Design the piece between a robot's tool flange and the frame of its vacuum gripper. Coordinates are u, v from the flange's axis.

The flange is 97 mm across with a 58 mm passage. It has six M5 threads on an 80 circle, the first at (40, 0), usable 6.5 deep, and a 5 mm dowel at (0, −40) that stands out 11.

The frame butts against the other side. A plate 10 thick covers u −42 to 4 and v 18 to 28, with M5 threads, 13 deep, in its end at (−34, 23) and (−4, 23). A rib covers u −34 to −24 and v −26 to 18, with the same threads at (−29, 6) and (−29, −18).

Three air hoses pass through: two of 10 mm at about (9, ±5.5) and one of 8 mm at (−9, 0). The joint sees up to 70 N m of bending and 50 N m of twist. Frame and adapter are joined first, then mounted. Quantity: 400 a year.

Two screw patterns and a hose passage have to share one plate. I cut it by laser from 15 mm 6061-T6, as an octagon about 111 across flats, which covers the flange.

The frame's four screws go in from the flange side. Their heads lie in 9.5 mm counterbores 6 deep, so the face stays flat on the flange, and 9 mm of metal remains under them. Screw holes, dowel hole and counterbores are all drilled from that one side. The flange's six screws come from the front, past plate and rib. M5 × 20 screws leave 5 mm in the flange's threads.

The hose hole is 46 mm and sits off centre at (3, −8). There it clears the rib by 4 mm and the plate by 3, and leaves 4 mm of metal to the nearest counterbore.

Bending loads the worst flange screw with 4 × 70/(6 × 0.08) = 580 N, small beside an M5's preload of about 7 kN. A 5.1 mm hole over the dowel lets the adapter go on in only one of six ways. It doesn't fix the angle closely: the 5.5 mm screw holes still let the adapter turn about the dowel by some 0.2° either way, so the tool's position is measured after each mounting.

CAD program (OpenSCAD, mm):

```openscad
// Gripper adapter.

$fn = 96;

eps = 0.01;
CENTRE = [[0, 0]];

function polar(r, angle) = [r * cos(angle), r * sin(angle)];

function circle_of(pcd, count, start = 0) =
    [for (k = [0 : count - 1]) polar(pcd / 2, start + 360 * k / count)];

// tool face: six M5 on an 80 circle and a 5 H7 dowel hole
TOOL_SPOTS = circle_of(80, 6);
TOOL_DOWEL = [[0, -40]];
ADAPTER_R = 60;
ADAPTER_CORNER_R = 4;
ADAPTER_THICK = 15;
ADAPTER_HOLE = 46;
ADAPTER_HOLE_AT = [3, -8];
TOP_SPOTS = [[-34, 23], [-4, 23]];
RIB_Y = -29;
RIB_TOP_SPOTS = [[RIB_Y, 6], [RIB_Y, -18]];
PLATE_SPOTS = concat(TOP_SPOTS, RIB_TOP_SPOTS);
HEAD_DEPTH = 6;

module outline() {
    offset(r = ADAPTER_CORNER_R)
        offset(delta = -ADAPTER_CORNER_R)
            rotate(22.5)
                circle(r = ADAPTER_R, $fn = 8);
}

// A round cut at each spot.
module bore(d, start, end, spots = CENTRE) {
    for (p = spots)
        translate([p[0], p[1], start])
            cylinder(d = d, h = end - start);
}

difference() {
    linear_extrude(height = ADAPTER_THICK)
        outline();

    // flange screws
    bore(5.5, -eps, ADAPTER_THICK + eps, TOOL_SPOTS);
    // dowel
    bore(5.1, -eps, ADAPTER_THICK + eps, TOOL_DOWEL);
    // plate screws
    bore(5.5, -eps, ADAPTER_THICK + eps, PLATE_SPOTS);
    // screw heads
    bore(9.5, -eps, HEAD_DEPTH, PLATE_SPOTS);

    bore(ADAPTER_HOLE, -eps, ADAPTER_THICK + eps, [ADAPTER_HOLE_AT]);
}
```
